Closing the back of a servo motor, this bracket carries brake, rear bearing and encoder. Distances run back from the frame's rear face; right and angles are as seen from behind, angles anticlockwise from the right. It centres in the frame's 55 mm bore, free for 3 mm, held by two M4 screws on a 70 mm circle at 135° and 315°. The brake, 49.94 mm across, ends at 23.0, with M3 threads at radius 22.25 at 115°, 235° and 355°. The bearing, 26 × 8 mm, starts at 24.4 and must slide under a 40 N spring washer. The encoder's base sits at 34.2 on a 26 mm pilot, with M2.5 screws at radius 21 at 90°, 210° and 330°. A cover of 54.8 mm bore seals at 17.0, with M3 screws at ±26.5, ±15.2, and stops at 26.0. The brake's socket, 16.4 × 11 mm, faces up at 8.5, 14.7 right, with M2 screws at ±5.6, ±2.9. Loads: 89 N radially, and up to 2.7 Nm from the brake. Sealed to IP65; 30,000 a year.

Everything behind the motor is centred here, so one casting with turned seats is the natural form. Die-cast A380 suits the volume, and its bores and spigots are turned after casting.

A 54.97 mm spigot, 2.8 mm long, enters the frame and carries an O-ring groove 1.3 mm wide and 0.75 mm deep, measured from the frame's bore. The brake room is 51 mm wide and closes to a 50 mm pilot only over its last 3 mm, so the brake is centred without a long tight bore. A 3 mm wall takes its screws: 2.7 Nm at 22.25 mm is 40 N each.

The bearing's seat is 26.01 mm, so the ring slides. It runs on to 34.2, where the encoder's pilot uses the same bore and shares its centre.

Outside, the two side arms carry the cover screws, and two ears take the tie screws. A flat pad 30.4 mm above the axis seats the socket, and a 6.5 mm well below it breaks into the brake room for the leads.

The model, in CadQuery:

```python
"""Rear bracket. z runs back along the shaft from the motor's mounting face, so the frame's rear face lies at z = 71.5; seen from behind, x points right and y up."""

import math
import cadquery as cq

THREADS = {2: (0.4, 1.6, 2.4), 2.5: (0.45, 2.05, 2.9), 3: (0.5, 2.5, 3.4), 4: (0.7, 3.3, 4.5)}
LEAD_IN = 0.4
DRILL_POINT = 140
BOLT_CIRCLE = 70
TIE_ANGLES = (135, 315)
TIE_THREAD = 4
SPIGOT_PLAY = 0.03  # on the diameter, off the spigot
CORE_DRAFT, CAST_FILLET = 4, 0.8
GROOVE_W = 1.3
GROOVE_DEEP = 0.75
REAR_BEARING = (10, 26, 8, 15.1)  # 6000, floats
REAR_SEAT_D = REAR_BEARING[1] + 0.01  # the middle of H7, so that the outer ring slides
BODY = 59.6  # across the flats, at the partings
FRAME_END = 71.5
FRAME_CORNER = 5
STATOR_D = 55
SIDE_ARM, TOP_ARM, DRUM_R = 19.6, 18.4, 29.5  # half widths of the cross, and the drum between its arms
SIDE_ARM_CORNER, TOP_ARM_CORNER, ARM_ROOT = 2.2, 1.4, 0.8
BRACKET_END = 88.5
BRACKET_DRAFT = 1.2
EAR_END, EAR_SET_BACK, EAR_EDGE = 80.5, 0.6, 0.6
EAR_POCKET_R, EAR_POCKET_ANGLE, EAR_POCKET_D, EAR_POCKET_END = 31.3, 11.5, 3.6, 76.3
BRACKET_SPIGOT_Z, REAR_GROOVE_Z = 68.7, 69.6
BRAKE_ROOM_D, BRAKE_PILOT_L = 51, 3
WALL_Z, WALL_T = 94.5, 3
COVER_SPIGOT_D = 54.4
BEARING_BOSS_D, BASE_Z = 33, 105.7
BASE_SCREW_R, BASE_ANGLES, BASE_BOSS_W = 21, (90, 210, 330), 6.5
BOSS_ROOT = 1.5
BOSS_DRAFT = 3
COVER_THREAD, BASE_THREAD = (9, 10.2), (7, 8)  # tapped and drilled depth
COVER_SCREWS = [(x * 26.5, y * 15.2) for x in (-1, 1) for y in (-1, 1)]
BRAKE_SOCKET_Z, BRAKE_X = 80, 14.7  # over the brake's leads, to the right of the encoder's cable
BRAKE_PAD_W, BRAKE_PAD_TOP, BRAKE_PAD_STOCK, BRAKE_WELL_D, BRAKE_WELL_DEEP = 12.2, 30.4, 0.7, 6.5, 12.5
BRAKE_PLUG_SCREWS, BRAKE_SOCKET_SCREWS = ([(BRAKE_SOCKET_Z + s * 5.6, BRAKE_X + s * way * 2.9) for s in (-1, 1)] for way in (1, -1))  # each pair straddles the contacts
BRAKE_PAD_THREAD = (4.4, 5.4)
BRAKE_D = 50
BRAKE_SCREW_R, LEAD_ANGLE = 22.25, 55
BRAKE_ANGLES = [LEAD_ANGLE + 60 + 120 * k for k in range(3)]


def polar(r, angle):
    return r * math.cos(math.radians(angle)), r * math.sin(math.radians(angle))


def slope(length, angle):
    return length * math.tan(math.radians(angle))


def turned(*points):
    """A round feature from its (radius, z) outline."""
    return cq.Workplane("XZ").polyline(points).close().revolve(360, (0, 0, 0), (0, 1, 0))


def level(z):
    return cq.Workplane("XY", origin=(0, 0, z))


def from_above(y):
    """A workplane over the motor at height y; its coordinates are (z, x)."""
    return cq.Workplane("ZX", origin=(0, y, 0))


def blind_threads(plane, points, d, tapped, drill):
    """Tapped holes from the workplane down, with the drill's point."""
    r = THREADS[d][1] / 2
    hole = turned((0, 0), (d / 2, 0), (d / 2, -tapped), (r, -tapped), (r, -drill), (0, -drill - slope(r, 90 - DRILL_POINT / 2))).val()
    return plane.pushPoints(points).eachpoint(lambda loc: hole.moved(loc), True)


def drum_outline(z, radius, root, arms):
    """A drum with arms, each arm given by its angle, reach, half width and corner radius."""
    outline = level(z)
    for i, (angle, reach, half, corner) in enumerate(arms + arms[:1]):
        cos, sin = polar(1, angle)

        def at(x, y):
            return x * cos - y * sin, x * sin + y * cos

        # the root's centre, and its share up to the drum
        x, y = math.sqrt((radius + root) ** 2 - (half + root) ** 2), half + root
        k = radius / (radius + root)
        if i == 0:
            outline = outline.moveTo(*at(x, -half))
        else:
            outline = outline.tangentArcPoint(at(k * x, -k * y), relative=False).tangentArcPoint(at(x, -half), relative=False)
        if i == len(arms):
            break
        outline = outline.lineTo(*at(reach - corner, -half)).tangentArcPoint(at(reach, corner - half), relative=False)
        if half > corner:
            outline = outline.lineTo(*at(reach, half - corner))
        outline = (
            outline.tangentArcPoint(at(reach - corner, half), relative=False)
            .lineTo(*at(x, half))
            .tangentArcPoint(at(k * x, k * y), relative=False)
        )
    return outline.close().val()


def drafted_drum(radius, root, arms, start, end, angle):
    """A drum with arms that narrows from z = start to z = end."""
    less = slope(end - start, angle)
    narrowed = [(a, reach - less, half - less, corner - less) for a, reach, half, corner in arms]
    wires = [drum_outline(start, radius, root, arms), drum_outline(end, radius - less, root + less, narrowed)]
    return cq.Workplane(obj=cq.Solid.makeLoft(wires, True))


def bracket_body():
    """The rear bracket as it is cast: the cross with the brake socket's pad, and the ears for the tie screws."""
    arms = [(a, BODY / 2, half, corner) for a, half, corner in (
        (0, SIDE_ARM, SIDE_ARM_CORNER), (90, TOP_ARM, TOP_ARM_CORNER),
        (180, SIDE_ARM, SIDE_ARM_CORNER), (270, TOP_ARM, TOP_ARM_CORNER))]
    cross = drafted_drum(DRUM_R, ARM_ROOT, arms, FRAME_END, BRACKET_END, BRACKET_DRAFT)

    pad_outline = cq.Sketch().rect(BRAKE_PAD_W, BRAKE_PAD_TOP).vertices().fillet(0.6).reset()
    pad = (
        cq.Workplane("XY", origin=(BRAKE_X, BRAKE_PAD_TOP / 2 + BRAKE_PAD_STOCK, FRAME_END))
        .placeSketch(pad_outline)
        .extrude(BRACKET_END - FRAME_END, taper=BRACKET_DRAFT)
    )

    # fills the two corners of the cross where the tie screws lie
    side = BODY / 2 - 5
    ear_outline = (
        cq.Sketch()
        .push([(s * (side - BODY) / 2, s * (BODY - side) / 2) for s in (-1, 1)])
        .rect(side - 2 * EAR_SET_BACK, side - 2 * EAR_SET_BACK)
        .reset()
        .vertices()
        .fillet(FRAME_CORNER - EAR_SET_BACK)
        .reset()
    )
    ears = (
        level(FRAME_END)
        .placeSketch(ear_outline)
        .extrude(EAR_END - FRAME_END, taper=BRACKET_DRAFT)
        .faces(">Z")
        .edges()
        .fillet(EAR_EDGE)
    )
    return cross.union(pad).union(ears)


def is_boss_root(edge):
    """Where the bosses stand on the bracket's wall."""
    middle = edge.positionAt(0.5)
    return abs(middle.z - WALL_Z - WALL_T) < 0.01 and math.hypot(middle.x, middle.y) < BRAKE_D / 2


def ear_pockets(start):
    """Core out the roots of the ears."""
    return (
        level(start)
        .pushPoints([polar(EAR_POCKET_R, a + side * EAR_POCKET_ANGLE) for a in TIE_ANGLES for side in (-1, 1)])
        .circle(EAR_POCKET_D / 2 + slope(FRAME_END - start, CORE_DRAFT))
        .extrude(EAR_POCKET_END - start, taper=CORE_DRAFT)
    )


front, rear, room, pilot, seat, c = (STATOR_D - SPIGOT_PLAY) / 2, COVER_SPIGOT_D / 2, BRAKE_ROOM_D / 2, BRAKE_D / 2, REAR_SEAT_D / 2, LEAD_IN
back = WALL_Z + WALL_T

spigots = turned((0, BRACKET_SPIGOT_Z), (front - c, BRACKET_SPIGOT_Z), (front, BRACKET_SPIGOT_Z + c), (front, FRAME_END + 1),
                 (rear, FRAME_END + 1), (rear, back - c), (rear - c, back), (0, back))
# the bosses for bearing and encoder
boss_arms = [(a, BASE_SCREW_R + BASE_BOSS_W / 2, BASE_BOSS_W / 2, BASE_BOSS_W / 2) for a in BASE_ANGLES]
bosses = drafted_drum(BEARING_BOSS_D / 2, BOSS_ROOT, boss_arms, back, BASE_Z, BOSS_DRAFT)

bracket = bracket_body().union(spigots).union(bosses)
bracket = bracket.edges().filter(is_boss_root).fillet(CAST_FILLET)

groove = STATOR_D / 2 - GROOVE_DEEP
bracket = bracket.cut(turned((groove, REAR_GROOVE_Z), (STATOR_D / 2, REAR_GROOVE_Z),
                             (STATOR_D / 2, REAR_GROOVE_Z + GROOVE_W), (groove, REAR_GROOVE_Z + GROOVE_W)))
bracket = bracket.cut(turned((0, BRACKET_SPIGOT_Z), (room + c, BRACKET_SPIGOT_Z), (room, BRACKET_SPIGOT_Z + c), (room, WALL_Z - BRAKE_PILOT_L - 1), (pilot, WALL_Z - BRAKE_PILOT_L),
                             (pilot, WALL_Z), (seat, WALL_Z), (seat, BASE_Z - c), (seat + c, BASE_Z), (0, BASE_Z)))
bracket = bracket.cut(ear_pockets(FRAME_END - 1))

tie_holes = level(0).pushPoints([polar(BOLT_CIRCLE / 2, a) for a in TIE_ANGLES]).circle(THREADS[TIE_THREAD][2] / 2).extrude(BASE_Z)
brake_holes = level(WALL_Z).pushPoints([polar(BRAKE_SCREW_R, a) for a in BRAKE_ANGLES]).circle(THREADS[3][2] / 2).extrude(WALL_T)
bracket = (
    bracket.cut(tie_holes)
    .cut(brake_holes)
    .cut(blind_threads(level(BRACKET_END), COVER_SCREWS, 3, *COVER_THREAD))
    .cut(blind_threads(level(BASE_Z), [polar(BASE_SCREW_R, a) for a in BASE_ANGLES], 2.5, *BASE_THREAD))
)

# the brake socket's pad is faced, then bored and tapped
bracket = (
    bracket.cut(from_above(BRAKE_PAD_TOP).rect(4 * BODY, 2 * BODY).extrude(5))
    .cut(from_above(BRAKE_PAD_TOP).center(BRAKE_SOCKET_Z, BRAKE_X).circle(BRAKE_WELL_D / 2).extrude(-BRAKE_WELL_DEEP))
    .cut(blind_threads(from_above(BRAKE_PAD_TOP), BRAKE_PLUG_SCREWS + BRAKE_SOCKET_SCREWS, 2, *BRAKE_PAD_THREAD))
)

result = bracket
```
